Link between piston and lower eye of a 100 mm shock. Depth z is measured from the upper eye, with the shock fully extended.

- Piston: 3 mm thick, at z = 45 to 48, tapped M3 right through. Thread lock holds it, as the rod has no shoulder.
- Seals: two O-rings of 3 mm bore at z = 50.3 to 53.6. The body ends at z = 56.
- Lower eye: nylon, tapped M3 from z = 87 to 94.5.
- The rod goes in from the top, with its piston already on, so its lower end passes through the seals.
- Stroke 19 mm inward. Worst push 110 N.
- Oil inside, dust and damp outside.
- 48 are needed each year.

The O-rings set 3 mm, and M3 at both ends suits that: the thread is no thicker than the rod and can pass the seals. Short tapers at the ends, from 2.3 mm, open the O-rings gently. Sharp thread crests could still nick them, so smooth the lower thread with fine emery, wipe it clean and oil it before it goes through.

Seals wear on a rough or rusty rod. Ground 303 stainless bar has the surface already and needs only cutting to length and threading.

The rod is 48 mm long, from the piston's top face to 6 mm inside the nylon eye. The piston's thread ends at z = 48.5, above the seals when extended. The lower thread begins at z = 86. At full stroke it has risen to 67, still 11 mm below the body, so no thread ever works in an O-ring.

Strength is ample: 110 N on the thread's 5 mm² stress area is 22 MPa.

CAD program (FreeCAD, mm):

```python
"""Shock rod."""

import FreeCAD as App
import Part
from FreeCAD import Vector

ROD_END = 13
SHOCK_LENGTH = 100
BORE_END = 48
PISTON_T = 3

ROD_ENDS = (BORE_END - PISTON_T, SHOCK_LENGTH - ROD_END + 6)

rod = Part.makeCylinder(1.5, ROD_ENDS[1] - ROD_ENDS[0], Vector(0, 0, ROD_ENDS[0]))
rims = [e for e in rod.Edges if isinstance(e.Curve, Part.Circle)]
rod = rod.makeChamfer(0.35, rims)

result = rod
Part.show(result)
```
